- Datum: axle = Z, z = 0 mid-tread. This plate closes the +Z side of a roller wheel and holds one end of nine rollers.
- Hub: a flat 24.5 mm face at z = 6.8, with a central socket 8.2 mm across and 2 mm deep.
- Rollers: every 40° from +X, axes 17.65 mm from the axle at z = 0. The one on +X leans 45° toward +Y as z rises. Each is 8.7 mm across, with 4 mm necks and 19.5 mm overall; it needs 0.25 mm of end play here.
- Each turns on a fixed 1 mm steel pin that must stop 12.3 mm from the roller's middle.
- Three M3 countersunk bolts, heads 6.72 mm across, on a 22 mm circle at 0, 120 and 240°. Heads lie outside, flush; 200 N each.
- One roller brings up to 12 N across its pin here, or 12 N along it.
- The floor is 22 mm from the axle; stay 1 mm clear.
- Dry, indoors. 300 a year, half of them mirrored.

Nine slanted seats close under a rim decide this plate. It is a PLA disc, 41.6 mm across and 4.6 mm thick, printed on its outer face with the pockets up. The outer edge rises from the bed at 45°, so it needs no support.

Each roller gets a pocket 9.6 mm wide, open at the rim, with 0.45 mm beside the roller. The pocket's flat end lies 10 mm from the roller's middle, which gives the 0.25 mm of end play and takes the thrust. There a hemispherical collar, 3.5 mm across, surrounds the pin. It gives the neck a bearing face all round and puts 1.25 mm of wall at the seat's mouth, where the pin presses hardest.

The seats are drilled in a jig to the pin's size, 2.3 mm deep and blind, so that the pin can't pass. Under 12 N they see 12 / 2.3 = 5 MPa on average. About 0.6 mm of wall remains outside the blind end.

An 8 mm spigot centres the plate on the hub, and 90° countersinks take the bolt heads.

The model, in CadQuery:

```python
"""Back plate."""

from math import radians, tan
import cadquery as cq

WHEEL_D = 44
HAND = 1  # -1 gives the mirrored plate, which half of the wheels take
ROLLERS, ROLLER_ANGLE = 9, 45
ROLLER_D = 8.7
ROLLER_R = (WHEEL_D - ROLLER_D) / 2
CORE_L = 19.5
END_PLAY = 0.25
PIN_D = 1
PIN_DEPTH, DRILL_POINT = 2.3, 118  # the nine seats are drilled to the pin's size, a push fit
RIM_D = 41.6
PLATE_IN, PLATE_OUT = 6.8, 11.4
PLATE_BEVEL, PLATE_SLOPE, PLATE_ROUND = 2, 45, 2.5  # the outer edge leaves the print bed on a slope
POCKET_W, POCKET_L, LOBE_ROUND = 9.6, CORE_L + 2 * END_PLAY, 3.5
COLLAR_D = 3.5  # the knob on each lobe, round the pin
PIN_FLOOR = POCKET_L / 2 + PIN_DEPTH
SPIGOT_D = 8
SPIGOT_H = 1.6
M3_CLOSE = 3.2
BOLTS, BOLT_CIRCLE = 3, 22
HEAD_D = 6.72
stations = [cq.Location((0, 0, 0), (0, 0, 1), k * 360 / ROLLERS) for k in range(ROLLERS)]
roller_places = [station * cq.Location((ROLLER_R, 0, 0), (1, 0, 0), -HAND * ROLLER_ANGLE) for station in stations]

# A disc whose outer face runs over a bevel and a round into the rim
rim = RIM_D / 2
section = (
    cq.Sketch()
    .polygon([
        (0, PLATE_IN),
        (rim, PLATE_IN),
        (rim, PLATE_OUT - PLATE_BEVEL * tan(radians(PLATE_SLOPE))),
        (rim - PLATE_BEVEL, PLATE_OUT),
        (0, PLATE_OUT),
        (0, PLATE_IN),
    ])
    .vertices(">X exc <Y")
    .fillet(PLATE_ROUND)
    .reset()
)
part = cq.Workplane("XZ").placeSketch(section).revolve(360, (0, 0, 0), (0, 1, 0))

# A pocket for each roller, whose flat end takes the thrust
pocket = cq.Workplane("XY").center(POCKET_W / 2, 0).slot2D(2 * POCKET_W, POCKET_W).extrude(POCKET_L / 2)
for place in roller_places:
    part = part.cut(pocket.val().moved(place))

# Where a pocket notches the rim, the lobe beside the roller is rounded
notch = (
    cq.Workplane("YZ", origin=(ROLLER_R, 0, 0))
    .rect(RIM_D, 2 * PLATE_IN)
    .extrude(ROLLER_D)
    .union(
        cq.Workplane("YZ", origin=(ROLLER_R, 0, 0))
        .transformed(rotate=(0, 0, -HAND * ROLLER_ANGLE))
        .rect(POCKET_W, POCKET_L)
        .extrude(ROLLER_D)
    )
    .edges(cq.selectors.NearestToPointSelector((ROLLER_R + ROLLER_D / 2, 0, PLATE_IN)))
    .fillet(LOBE_ROUND)
)
for station in stations:
    part = part.cut(notch.val().moved(station))

# A collar walls the mouth of each pin seat, and gives the roller's neck a face to run on all round
collar = (
    cq.Workplane("XY")
    .sphere(COLLAR_D / 2, angle1=0, angle2=90)
    .rotate((0, 0, 0), (0, 0, 1), 180)
    .translate((0, 0, POCKET_L / 2))
)
for place in roller_places:
    part = part.union(collar.val().moved(place))

# Spigot that centres the plate on the hub's drum
part = part.union(cq.Workplane("XY", origin=(0, 0, PLATE_IN)).circle(SPIGOT_D / 2).extrude(-SPIGOT_H))

# Bolt holes, with countersinks for the bolt heads
part = (
    part.copyWorkplane(cq.Workplane("XY", origin=(0, 0, PLATE_OUT)))
    .polarArray(BOLT_CIRCLE / 2, 0, 360, BOLTS)
    .cskHole(M3_CLOSE, HEAD_D, 90)
)

# Blind holes that stop the pins
pin_seat = (
    cq.Workplane("XZ")
    .polyline([
        (0, 0),
        (PIN_D / 2, 0),
        (PIN_D / 2, PIN_FLOOR),
        (0, PIN_FLOOR + PIN_D / 2 / tan(radians(DRILL_POINT / 2))),
    ])
    .close()
    .revolve(360, (0, 0, 0), (0, 1, 0))
)
for place in roller_places:
    part = part.cut(pin_seat.val().moved(place))

result = part
```
